Each side of a robot's wrist has a cast cover, one over a belt drive and one over cables. Both need the same protection from paper dust and splashes. Dimensions are in mm from the wrist's tilting axis: x away from the elbow, y up.

- Cheek and cover rim share one outline: a string drawn round circles at (0, 0) of radius 78, (−108, ±17) of radius 60 and (−228, ±28) of radius 21.
- Each cover's hollow is a string round circles at (0, 0) of radius 57 and (−195, 0) of radius 36.
- On the belt side the cheek's face is cut away further than that: to a radius of 68.25 round (0, 0) for the reducer, to 71.5 where tools reach the reducer's screws and dowel, and to within 7.5 of the outline for the motor's plate.
- Seven M4 screws: (72, 0), (−34, ±70), (−125, ±67), (−238, ±31).
- The joint faces are machined. Grease may be present.
- The covers are taken off to tension the belt and reach the plugs.
- 300 a year, two for each robot.

The outline, hollow and screws are all symmetrical about the x axis, so one gasket turned over fits either side of the wrist. Fitters then keep a single spare.

The covers are stiff castings on machined faces, held by seven screws. A 1 mm NBR sheet squeezed to 0.8 mm closes such a joint and resists grease.

Its outside matches the rim, and its window matches the hollow, so it neither projects nor reaches into the belt's space. At the front the band is 78 − 57 = 21 mm wide. The 4.5 mm screw holes sit near the outer edge, with 3.75 mm of rubber beyond the front one. On the cable side most of the band lies inside the screws as the seal. On the belt side the rubber bears only on what is left of the cheek: 78 − 68.25 = 9.75 mm at the front, of which 69.75 − 68.25 = 1.5 mm lies inside the front screw's hole, and 78 − 71.5 = 6.5 mm at the tool recesses. That ring is unbroken, which is enough against dust and splashes, but the front screw is its weak spot. It is laser-cut from sheet in one piece.

The model, in FreeCAD:

```python
"""Wrist cover gasket."""

import math

import FreeCAD as App
import Part
from FreeCAD import Vector

RUBBER = 1
CHEEK_R = 78
COVER_FRONT_R, COVER_REAR_R, COVER_LENGTH = 60, 39, 195


def polar(r, angle):
    return r * math.cos(math.radians(angle)), r * math.sin(math.radians(angle))


def both(*spots):
    """The spots and their mirror images across the first axis."""
    return tuple((u, s * v) for u, v in spots for s in (1, -1))


def band(*circles):
    """The face inside a string round the circles (u, v, radius), which are listed anticlockwise."""
    normals = [math.degrees(math.atan2(b[1] - a[1], b[0] - a[0]) - math.acos((a[2] - b[2]) / math.dist(a[:2], b[:2]))) for a, b in zip(circles, circles[1:] + circles[:1])]
    turns = []
    for (u, v, r), start, end in zip(circles, normals[-1:] + normals, normals):
        middle = start + (end - start) % 360 / 2
        turns.append([Vector(u, v, 0) + Vector(*polar(r, a), 0) for a in (start, middle, end)])
    edges = []
    for (start, middle, end), following in zip(turns, turns[1:] + turns[:1]):
        edges.append(Part.Arc(start, middle, end).toShape())
        edges.append(Part.LineSegment(end, following[0]).toShape())
    return Part.Face(Part.Wire(edges))


CLEARANCE = {4: 4.5}

COVER_SPOTS = ((72, 0), *both((-34, 70), (-125, 67), (-238, 31)))
CHEEK = ((0, 0, CHEEK_R), (-108, 17, 60), (-228, 28, 21), (-228, -28, 21), (-108, -17, 60))

COVER_HOLLOW = band((0, 0, COVER_FRONT_R - 3), (-COVER_LENGTH, 0, COVER_REAR_R - 3))
face = band(*CHEEK)
thickness = RUBBER

sheet = face.extrude(Vector(0, 0, thickness))
cutouts = [COVER_HOLLOW.extrude(Vector(0, 0, thickness))]
cutouts += [Part.makeCylinder(CLEARANCE[4] / 2, thickness, Vector(u, v, 0)) for u, v in COVER_SPOTS]

result = sheet.cut(cutouts)
Part.show(result)
```
